Forward-looking sensors on a rescue drone need a rainproof cover that carries their windows. Measure from the middle of the frame's front face, with y to the right: a 1 mm circuit board lies on that face and is held by two screws from behind, at y ±28.5. Lens barrels reach 17 mm ahead at y ±41, 17.5 mm at y -10 (a pair, 6 mm above and below) and 18 mm at y 14; they need round windows of 12, 8 and 17 mm. The face is 108 mm wide and runs from 16 mm below the datum to 17 mm above, a floating camera mount moves 23 mm below the datum, and 20,000 covers are needed a year.

All five windows face forward, so a plain two-plate mould makes the part without slides. The boss at y 28.5 limits the large round to a radius of 13 mm: at 13.5 mm the boss's front end would overhang the round's hollow by 0.3 mm and lock on the core, while at 13 mm the hollow passes the boss with 0.08 mm to spare. PC-ABS at 1.6 mm is enough for a small cover that takes only knocks.

The barrels need depth only where they stand, so the face carries raised rounds rather than standing forward everywhere. Their windows lie 19 mm ahead of the frame, and 21 mm for the large one, which clears the lenses by 0.5 to 2 mm.

Two bosses take the screws from behind, so no heads show and none needs sealing in front. The bosses clamp the board against the frame. They reach 0.3 mm further back than the rim, and this fixes a 1.3 mm gap for the foam seal however hard the screws are driven.

The part in FreeCAD (millimetres):

```python
"""Nose. The brief's datum lies at x -154, y 0, z 158; forward is -x and up is +z."""

import math
import FreeCAD as App
import Part
from FreeCAD import Vector

SIDES = (-1, 1)
PILOT = 1.8
NOSE_X = -154
SHELL = 1.6
SEAL = 1.3
NOSE_DEPTH, NOSE_Z = 16, 158
NOSE_FACE = [(-47, 141, 9), (47, 141, 9), (55.5, 150, 9), (53.5, 168.5, 7), (38, 175, 20), (-38, 175, 20), (-53.5, 168.5, 7), (-55.5, 150, 9)]
NOSE_SCREW_Y, PILOT_CAMERA_Y, NOSE_RANGER_Y = 28.5, 14, -10
EYE, SMALL_EYE, BIG_EYE, PANE = 12, 8, 17, 1  # window diameters, and their thickness
PANE_LAP = 1.2  # of a window on its ledge
RANGER_PITCH = 12
NOSE_BASE = 82
THIN_BOARD = 1


def oblong(w, h, r=0, at=(0, 0)):
    return [(at[0] + a * w / 2, at[1] + b * h / 2, r) for a, b in ((-1, -1), (1, -1), (1, 1), (-1, 1))]


def outline(corners, inset=0, z=0):
    """The edges of a closed wire through corners (x, y, radius), moved inward by inset."""
    spots = [Vector(c[0], c[1], z) for c in corners]
    turn = math.copysign(1, sum(a.cross(b).z for a, b in zip(spots, spots[1:] + spots[:1])))
    bends = []
    for k, corner in enumerate(corners):
        before = (spots[k] - spots[k - 1]).normalize()
        after = (spots[(k + 1) % len(spots)] - spots[k]).normalize()
        tip = spots[k] + Vector(0, 0, turn).cross(before + after) * (inset / (1 + before.dot(after)))
        if len(corner) < 3 or not corner[2]:
            bends.append([tip])
            continue
        r = max(corner[2] - inset * math.copysign(1, turn * before.cross(after).z), 0.3)
        half = math.acos(before.dot(after)) / 2
        bends.append([tip - before * (r * math.tan(half)), tip + (after - before).normalize() * (r / math.cos(half) - r), tip + after * (r * math.tan(half))])
    edges = []
    for bend, following in zip(bends, bends[1:] + bends[:1]):
        if len(bend) == 3:
            edges.append(Part.Arc(*bend).toShape())
        edges.append(Part.makeLine(bend[-1], following[0]))
    return edges


def side_face(low, high):
    """The plane, cylinder or cone between two like edges."""
    a, b = [v.Point for v in low.Vertexes]
    d, c = [v.Point for v in high.Vertexes]
    if isinstance(low.Curve, Part.Circle):
        angle = math.degrees(low.LastParameter - low.FirstParameter)
        return Part.makeLine(a, d).revolve(low.Curve.Center, low.Curve.Axis, angle)
    return Part.Face(Part.makePolygon([a, b, c, d, a]))


def stack(corners, levels):
    """A ruled loft of one outline, drawn in y and z, through levels (x, inset)."""
    rings = [outline(corners, inset, x) for x, inset in levels]
    faces = [Part.Face(Part.Wire(rings[0])), Part.Face(Part.Wire(rings[-1]))]
    for low, high in zip(rings, rings[1:]):
        faces += [side_face(*pair) for pair in zip(low, high)]
    solid = Part.makeSolid(Part.makeShell(faces))
    turn = App.Rotation(Vector(0, 1, 0), Vector(0, 0, 1), Vector(1, 0, 0))
    return solid.transformed(App.Placement(Vector(0, 0, 0), turn).toMatrix())


def turned(profile, at):
    """A profile of corners (radius, height, corner radius) revolved about an axis that points ahead."""
    solid = Part.Face(Part.Wire(outline(profile))).revolve(Vector(0, 0, 0), Vector(0, 1, 0), 360)
    turn = App.Rotation(Vector(0, 0, -1), Vector(-1, 0, 0), Vector(0, 1, 0))
    return solid.transformed(App.Placement(Vector(*at), turn).toMatrix())


AHEAD = Vector(-1, 0, 0)


def window_seat(at, d):
    """The rebate for a round window whose face lies at `at`, and the opening behind it."""
    seat, opening = d / 2 + 0.1, d / 2 - PANE_LAP
    return turned([(0, 3), (seat, 3), (seat, -PANE), (opening, -PANE), (opening, -9), (0, -9)], at)


NOSE_FRONT = NOSE_X - NOSE_DEPTH
NOSE_WINDOWS = [
    *[((NOSE_FRONT - 3, s * NOSE_BASE / 2, NOSE_Z), EYE) for s in SIDES],
    *[((NOSE_FRONT - 3, NOSE_RANGER_Y, NOSE_Z + s * RANGER_PITCH / 2), SMALL_EYE) for s in SIDES],
    ((NOSE_FRONT - 5, PILOT_CAMERA_Y, NOSE_Z), BIG_EYE)]


def nose_body(inset=0):
    start = NOSE_X - SEAL + bool(inset)
    front = NOSE_FRONT + inset
    body = stack(NOSE_FACE, [(start, inset), (NOSE_FRONT + 7, 0.8 + inset), (front + 2.2 - inset / 2, 2.6 + inset * 0.9), (front, 5.5 + inset / 2)])
    for y, out, r in ((-NOSE_BASE / 2, 3, 9.5), (NOSE_BASE / 2, 3, 9.5), (PILOT_CAMERA_Y, 5, 13)):  # the large round's hollow just clears the boss beside it
        body = body.fuse(turned([(0, -1.4 * inset), (r - inset, -1.4 * inset, 2.2 - inset), (r + 2 - inset, -out - 10), (0, -out - 10)], (NOSE_FRONT - out, y, NOSE_Z)))
    body = body.fuse(stack(oblong(14, 26, 6.9, (NOSE_RANGER_Y, NOSE_Z)), [(NOSE_FRONT + 10, inset - 2.4), (front - 2.2 + 0.4 * inset, inset), (front - 3 + 0.4 * inset, inset + 0.8)]))
    return body.removeSplitter()


nose = nose_body().cut(nose_body(SHELL))
for s in SIDES:
    at = Vector(NOSE_X - THIN_BOARD, s * NOSE_SCREW_Y, NOSE_Z)
    length = NOSE_DEPTH - 1.8
    nose = nose.fuse(Part.makeCone(2.2, 2.2 + length * math.tan(math.radians(0.6)), length, at, AHEAD))
    nose = nose.cut(Part.makeCylinder(PILOT / 2, 10, at, AHEAD))
for window in NOSE_WINDOWS:
    nose = nose.cut(window_seat(*window))

result = nose.removeSplitter()
Part.show(result)
```
